All the electrics of an underwater pool cleaner live in one dry box; you design its lower half. It works 3 m deep and is tested at 0.5 bar.

Origin: the pump's axis, x forward, y left, heights from the pool floor. A separate lid closes it at height 120. The pump motor, 42 mm across, hangs from the lid down to height 69. The battery, 72 × 192 × 40 mm and 1.2 kg, is centred at x = 60. Two gearmotors, 37 mm across and 70 long, lie across at x = 120, height 75, with faces at y = ±119.5 and six M3 holes on a 31 mm circle, of which three are used, one of them at the top. Outside each, a steel seal housing has a 24 mm spigot 4.3 mm long, a 44 mm flange and a 38 × 2 mm O-ring.

Four hull pillars, 14 mm across, end at height 39.5: x = −5 and 125, y = ±95. Each has an 8.9 mm recess down to height 38 for a foot of the box, and a 3.5 mm screw comes up through it. Free room: x from −47 to 153, and to 175 above height 95; y ±140; above height 24. Within it, a ballast plate and its screws reach forward to x = −28 below height 47, and two hull bosses, 8 mm across, rise to height 28 at x = 126 and 144, y = 0.

A lithium pack calls for a flame-retardant material. 30,000 a year.

Pressure and the lithium pack decide the material: PC-ABS V0 is stiff, tough and flame-retardant, and this shape can be moulded in one piece.

The box is 176 × 248 mm outside, from height 50 to 120, with 3 mm walls. Eight ribs, 23 mm deep, stiffen the floor from below. At 0.5 bar the most loaded one carries a strip 32 mm wide over 170 mm, which gives about 18 MPa.

A 13 mm flange, 4.4 mm thick, holds a groove 3.8 × 2.3 mm for a 3 mm cord, squeezed by 23%. Twenty screw bosses stand outside the groove, 38 mm apart on the long sides. Each is tied to the wall by a rib, so the flange doesn't tilt under its 111 N.

Pads inside seat the gearmotors at y = ±119.5. Pads outside, at 123.8, match the 4.3 mm spigots and carry the O-ring grooves. Low ribs key the battery, two bosses take a strap over it, and four feet reach down to the pillars.

A lithium cell that fails gives off litres of gas, which could burst a sealed box. So the rear wall has a 12.3 mm hole, at y = −60 and height 80, for an M12 relief valve with a seal under its head and a nut inside. A slide of its own moulds the hole, and the head has 20 mm of free room behind the wall. The valve opens outward between 0.6 and 1 bar, so the test at 0.5 bar leaves it shut; at 1 bar the ribs see about 36 MPa and each rim screw 222 N, which PC-ABS still bears.

The part in FreeCAD (millimetres):

```python
"""Dry box."""

import FreeCAD as App
import Part
from FreeCAD import Vector
from math import cos, radians, sin, tan

SIDES = (1, -1)  # left, right
DRAFT = 1.0
LEAST_DRAFT = 0.6
PILOT = {2.2: 1.7, 2.9: 2.3, 3.5: 2.8}  # for thread-forming screws


def polar(radius, angle, centre=(0, 0)):
    return (centre[0] + radius * cos(radians(angle)), centre[1] + radius * sin(radians(angle)))


FRONT_AXLE = (165, 75)
MODULE = 1.5
RING_TEETH, SMALL_TEETH = 45, 15
RING_CENTRES = MODULE * (RING_TEETH + SMALL_TEETH) / 2
MOTOR_AXIS = (FRONT_AXLE[0] - RING_CENTRES, FRONT_AXLE[1])
BOX_X, BOX_HALF, BOX_R, BOX_WALL, BOX_COVE = (-27, 149), 124, 10, 3, 1.5
BOX_Z = dict(ribs=27, feet=38, bottom=50, rim=120, top=134)
BOX_FLANGE, BOX_SCREW_OUT, BOX_FLANGE_THICK = 13, 8, 4.4
BOX_SCREW_PITCH, BOX_BOSS_DEPTH, BOX_BOSS_TIE = 38, 13, 2.2  # close screws in tied bosses keep the cord squeezed when the lid bulges
BOX_FEET = [(x, y) for x in (-5, 125) for y in (95, -95)]
BOX_SCREWS = [(x, k * BOX_SCREW_PITCH) for x in (BOX_X[0] - BOX_SCREW_OUT, BOX_X[1] + BOX_SCREW_OUT) for k in range(-3, 4)]
BOX_SCREWS += [(x, side * (BOX_HALF + BOX_SCREW_OUT)) for x in (-8, 41, 90) for side in SIDES]
GROOVE = (3.8, 2.3)
MOTOR_FACE = 119.5
MOTOR_PAD = 123.8
MOTOR_SCREW_R = 15.5
HOUSING_SPIGOT = 24
HOUSING_HOLE = 3.2
HOUSING_SEAL, HOUSING_GROOVE, HOUSING_PAD = (38, 2), (2.7, 1.5), 47
BOX_RIBS = (14, 42, 70, 106)
VALVE_AT, VALVE_HOLE = (-60, 80), 12.3  # as (y, z) in the rear wall: an M12 relief valve lets out the gas of a failed cell
BATTERY_X, BATTERY = 60, (72, 192, 40)
STRAP_FOOT_Z = 65
STRAP_SCREW_Y = 107


def outline(plan, z, inset=0.0):
    """A closed wire round a rectangle (x0, x1, y0, y1, radius) at height z, moved inward by inset."""
    x0, x1, y0, y1, radius = plan
    if not radius:
        x0, x1, y0, y1 = x0 + inset, x1 - inset, y0 + inset, y1 - inset
        return Part.makePolygon([Vector(x0, y0, z), Vector(x1, y0, z), Vector(x1, y1, z), Vector(x0, y1, z), Vector(x0, y0, z)])
    centres = [(x1 - radius, y1 - radius), (x0 + radius, y1 - radius), (x0 + radius, y0 + radius), (x1 - radius, y0 + radius)]
    arcs = [Part.makeCircle(radius - inset, Vector(u, v, z), Vector(0, 0, 1), 90 * k, 90 * k + 90) for k, (u, v) in enumerate(centres)]
    edges = []
    for arc, following in zip(arcs, arcs[1:] + arcs[:1]):
        edges += [arc, Part.makeLine(arc.Vertexes[-1].Point, following.Vertexes[0].Point)]
    return Part.Wire(edges)


def prism(plan, start, end, draft=0.0, inset=0.0):
    """An outline drawn out from start to end along z, narrowing by its draft."""
    first = outline(plan, start, inset)
    if draft:
        second = outline(plan, end, inset + abs(end - start) * tan(radians(draft)))
        return Part.makeLoft([first, second], True, True)
    return Part.Face(first).extrude(Vector(0, 0, end - start))


def rod(diameter, start, end, at, draft):
    """A round boss or hole from start to end along z, narrowing by its draft."""
    length = abs(end - start)
    way = Vector(0, 0, 1 if end > start else -1)
    return Part.makeCone(diameter / 2, diameter / 2 - length * tan(radians(draft)), length, Vector(at[0], at[1], start), way)


def rod_across(diameter, y0, y1, at):
    return Part.makeCylinder(diameter / 2, y1 - y0, Vector(at[0], y0, at[1]), Vector(0, 1, 0))


def rib(a, b, root, top, thick=1.6):
    """A drafted rib from point a to point b, along x or y."""
    x0, x1 = sorted((a[0], b[0]))
    y0, y1 = sorted((a[1], b[1]))
    if y0 == y1:
        plan = (x0, x1, y0 - thick / 2, y1 + thick / 2, 0)
    else:
        plan = (x0 - thick / 2, x1 + thick / 2, y0, y1, 0)
    return prism(plan, root, top, LEAST_DRAFT)


def mirrored(shape):
    return shape.mirror(Vector(0, 0, 0), Vector(0, 1, 0))


def both_sides(*shapes):
    return [*shapes, *(mirrored(shape) for shape in shapes)]


BOX_PLAN = (*BOX_X, -BOX_HALF, BOX_HALF, BOX_R)
MOTOR_SCREWS = [polar(MOTOR_SCREW_R, a, MOTOR_AXIS) for a in (90, 210, 330)]
BATTERY_Z = BOX_Z["bottom"] + BOX_WALL


def box_form(inset):
    floor = BOX_Z["bottom"] + inset
    form = prism(BOX_PLAN, BOX_Z["rim"], floor, DRAFT, inset)
    return form.makeFillet(BOX_COVE + BOX_WALL - inset, [e for e in form.Edges if e.CenterOfMass.z < floor + 1])


def housing_holes():
    """For a seal housing's spigot, screws and O-ring."""
    (width, depth), middle = HOUSING_GROOVE, sum(HOUSING_SEAL)
    start, end = MOTOR_FACE - 1, MOTOR_PAD + 1
    groove = rod_across(middle + width, MOTOR_PAD - depth, end, MOTOR_AXIS).cut(rod_across(middle - width, MOTOR_PAD - depth, end, MOTOR_AXIS))
    return [groove, rod_across(HOUSING_SPIGOT + 0.1, start, end, MOTOR_AXIS), *(rod_across(HOUSING_HOLE, start, end, at) for at in MOTOR_SCREWS)]


def boss_tie(at):
    """A rib under the flange, from the middle of the wall to a rim screw's boss."""
    (x, y), inset = at, BOX_WALL / 2
    wall = (min(max(x, BOX_X[0] + inset), BOX_X[1] - inset), min(max(y, inset - BOX_HALF), BOX_HALF - inset))
    return rib(wall, at, BOX_Z["rim"] - 3, BOX_Z["rim"] - BOX_BOSS_DEPTH, BOX_BOSS_TIE)


rim, bottom, feet = BOX_Z["rim"], BOX_Z["bottom"], BOX_Z["feet"]
x, z = MOTOR_AXIS

box = box_form(0).fuse(prism(BOX_PLAN, rim, rim - BOX_FLANGE_THICK, DRAFT, -BOX_FLANGE)).removeSplitter()
# the corner between the wall and the flange's underside
under_flange = [
    e for e in box.Edges
    if abs(e.BoundBox.ZMin - (rim - BOX_FLANGE_THICK)) < 0.01
    and abs(e.BoundBox.ZMax - (rim - BOX_FLANGE_THICK)) < 0.01
    and BOX_X[0] < e.CenterOfMass.x < BOX_X[1]
    and abs(e.CenterOfMass.y) < BOX_HALF
]
box = box.makeFillet(BOX_COVE, under_flange)
box = box.cut(box_form(BOX_WALL))
groove = prism(BOX_PLAN, rim - GROOVE[1], rim, inset=-1 - GROOVE[0] / 2).cut(prism(BOX_PLAN, rim - GROOVE[1], rim, inset=GROOVE[0] / 2 - 1))
box = box.cut(groove).removeSplitter()

# pads with three level seats for the gearmotors, and pads outside for their seal housings
corners = [(x - 19, BATTERY_Z - 1), (x + 19, BATTERY_Z - 1), (x + 18.5, z + 23), (x - 18.5, z + 23)]
profile = Part.makePolygon([Vector(u, MOTOR_FACE - 1, v) for u, v in corners + corners[:1]])
pad = Part.Face(profile).extrude(Vector(0, BOX_HALF - 2 - (MOTOR_FACE - 1), 0))
pad = pad.makeFillet(12, [e for e in pad.Edges if e.BoundBox.ZMin > z + 22 and e.BoundBox.XLength < 1])
pad = pad.common(prism((0, 200, MOTOR_FACE - 0.05, 200, 0), BATTERY_Z - 1, rim, 0.55))
seats = [Part.makeBox(5.2, 1, 13, Vector(u - 2.6, MOTOR_FACE, v - 10)) for u, v in MOTOR_SCREWS]
box = box.multiFuse(both_sides(pad, *seats, rod_across(HOUSING_PAD, BOX_HALF - 2.8, MOTOR_PAD, MOTOR_AXIS))).removeSplitter()

# bosses, ribs against the water's pressure (all one way, so that they trap no air), and the battery's keys
bosses = [rod(7.6, rim - 3, rim - BOX_BOSS_DEPTH, at, DRAFT) for at in BOX_SCREWS] + [rod(8.4, bottom + 1, feet, at, LEAST_DRAFT) for at in BOX_FEET]
bosses += both_sides(rod(7.6, BATTERY_Z - 1, STRAP_FOOT_Z, (BATTERY_X, STRAP_SCREW_Y), DRAFT))
ribs = both_sides(*(rib((BOX_X[0] + 3, y), (BOX_X[1] - 3, y), bottom + 1.5, BOX_Z["ribs"], 2.2) for y in BOX_RIBS))
for side in SIDES:
    edge = BATTERY_X + side * (BATTERY[0] / 2 + 1.2)
    ribs.append(rib((edge, -40), (edge, 40), BATTERY_Z - 1, BATTERY_Z + 8, 1.8))
    ribs += both_sides(rib((BATTERY_X + side * 16, 97.2), (BATTERY_X + side * 32, 97.2), BATTERY_Z - 1, BATTERY_Z + 8, 1.8))
box = box.multiFuse([*bosses, *ribs, *(boss_tie(at) for at in BOX_SCREWS)]).removeSplitter()

pilots = [rod(PILOT[3.5] + 0.1, rim, rim - 11.5, at, LEAST_DRAFT) for at in BOX_SCREWS] + [rod(PILOT[3.5] + 0.1, feet, bottom, at, LEAST_DRAFT) for at in BOX_FEET]
pilots += both_sides(rod(PILOT[2.9] + 0.1, STRAP_FOOT_Z, BATTERY_Z + 0.5, (BATTERY_X, STRAP_SCREW_Y), LEAST_DRAFT))
valve = Part.makeCylinder(VALVE_HOLE / 2, BOX_WALL + 3, Vector(BOX_X[0] - 1, *VALVE_AT), Vector(1, 0, 0))
box = box.cut([*pilots, valve, *both_sides(*housing_holes())]).removeSplitter()

result = box
Part.show(result)
```
